- Frames the operator's controls on the front of a white machine column, so that they stand out as one group.
- Datum: the centre of the stop button, X to the right, Z up.
- Stop button: M22 neck at (0, 0), flange 60 mm across.
- Four push buttons: M19 necks at X = ±25.5, Z = -62 and -98, bezels 24 mm across.
- The column behind is flat 2 mm steel sheet with openings for the same necks. Every control has its own nut inside the column.
- The column's face runs from X = -104 to 105. A monitor's plug hangs down to Z = 115.
- A hand strikes the stop button with about 100 N.
- Workshop air, frequent wiping. 150 a year.

The column takes the blow on the stop button, so this plate only has to lie flat and look tidy. I make it from 1.5 mm DC01, laser cut and powder coated light grey against the white.

It needs no screws: the five controls pass through it and their nuts clamp it to the column. The holes are 22.4 and 19.4 mm, 0.4 mm over the necks, so that five fittings can find both sheets at once.

The outline is 108 x 171 mm with 7 mm corners. That leaves 10 mm above the stop button's flange, 16.5 mm beside the push buttons' bezels and 21 mm below them. A flat blank needs no bending, and nothing stands out to catch a cloth.

CAD program (FreeCAD, mm):

```python
"""Button plate, drawn in the machine's coordinates: the stop button's centre lies on the front face at (340, -741.5, 1316), X to the right, Y to the back, Z up."""

import FreeCAD as App
import Part
from FreeCAD import Vector

BACK = Vector(0, 1, 0)


def grid(xs, ys, zs):
    """All points with these coordinates; each is a number or a list."""
    xs, ys, zs = (v if hasattr(v, "__iter__") else [v] for v in (xs, ys, zs))
    return [Vector(x, y, z) for x in xs for y in ys for z in zs]


def row(middle, pitch, count=2):
    return [middle + (k - (count - 1) / 2) * pitch for k in range(count)]


def span(middle, width):
    return middle - width / 2, middle + width / 2


def rods(d, points, way, length):
    return [Part.makeCylinder(d / 2, length, p, way) for p in points]


COLUMN_Y = -740
SKIN = 1.5
SHEET = 2
CONSOLE_X = 340
STOP_AT, BUTTONS = Vector(CONSOLE_X, COLUMN_Y - SKIN, 1316), grid(row(CONSOLE_X, 51), COLUMN_Y - SKIN, (1254, 1218))
BUTTON_PLATE_Z = (1185, 1356)


def control_holes():
    return rods(22.4, [STOP_AT], BACK, SKIN + SHEET) + rods(19.4, BUTTONS, BACK, SKIN + SHEET)


left, right = span(CONSOLE_X, 108)
bottom, top = BUTTON_PLATE_Z
plate = Part.makeBox(right - left, SKIN, top - bottom, Vector(left, COLUMN_Y - SKIN, bottom))
corners = [e for e in plate.Edges if e.BoundBox.YLength > SKIN / 2]
plate = plate.makeFillet(7, corners)
plate = plate.cut(control_holes())

result = plate
Part.show(result)
```
